- Ties a bearing lug to the central boss on the hub disc of a glass lifter, so that the lug doesn't hang on its own foot weld alone.
- Datum: the disc's face and the boss's axis.
- Boss: 75 mm diameter, 70 mm high.
- Lug: a 9.53 mm plate on edge, its middle 54.4 mm beside the boss's axis. Its lower end is square to the plate, lies 46 mm above the axis and stands 64 mm high from the disc. Its corner away from the disc has a 10 mm radius, so 54 mm of it are straight.
- The same arrangement is mirrored on the other side, but that lug's lower end is straight for 56 mm and then climbs away at 12°.
- Load: up to 3 kN along the disc, in the lug's own plane; twice that in the test.
- All neighbours are weldable structural steel. 400 needed a year.

A short strut between lug and boss is enough, and flat bar gives it with two saw cuts. I use S355 bar of 57.15 × 6.35 mm, standing on edge on the disc.

The bar slopes at 52°, from the middle of the lug's lower end down to the boss. Its centreline is 35 mm long. The upper end is mitred at 38° to lie flat under the lug; the lower end at about 23° to meet the boss's flank.

If the brace took the whole 3 kN, its pull would be 3 / sin 52° = 3.8 kN, or about 10 MPa over 363 mm². The height matters more than the thickness: it supports the lug over most of its 64 mm. The bar's last 3 mm reach past the lug's straight end into its rounded corner, where the gap grows to 0.5 mm at most, which the weld bridges. On the boss, 13 mm stay free above the bar for the ends of the welds.

The bar is plain, so the same piece turned over fits the other side.

The model, in CadQuery:

```python
"""Lug brace. Flat bar from the lug down to the boss, mitred at both ends.

The origin is the middle of the upper end: x runs down the bar, and the disc's face lies at z = -BRACE_H / 2.
"""

import math
import cadquery as cq

LUG = 9.53
BOSS_D = 75
LIFT_W = 120.65
CHEEK_X = LIFT_W / 2
LUG_GAP = 1.2
INNER_X = CHEEK_X - LUG_GAP - LUG
BRACE_T, BRACE_H, BRACE_UP, BRACE_SLOPE = 6.35, 57.15, 46, 52


def polar(r, angle):
    return r * math.cos(math.radians(angle)), r * math.sin(math.radians(angle))


BRACE_TOP = cq.Vector(INNER_X + LUG / 2, BRACE_UP)
BRACE_WAY = cq.Vector(*polar(1, BRACE_SLOPE))
BRACE_L = BRACE_TOP.dot(BRACE_WAY) - math.sqrt((BOSS_D / 2) ** 2 - BRACE_TOP.cross(BRACE_WAY).Length ** 2)
BRACE_MITRES = (90 - BRACE_SLOPE, math.degrees(BRACE_WAY.getAngle(BRACE_TOP - BRACE_WAY * BRACE_L)))

top, foot = (BRACE_T / 2 * math.tan(math.radians(m)) for m in BRACE_MITRES)
result = (
    cq.Workplane("XY")
    .polyline([(top, -BRACE_T / 2), (BRACE_L - foot, -BRACE_T / 2), (BRACE_L + foot, BRACE_T / 2), (-top, BRACE_T / 2)])
    .close()
    .extrude(BRACE_H / 2, both=True)
)
```
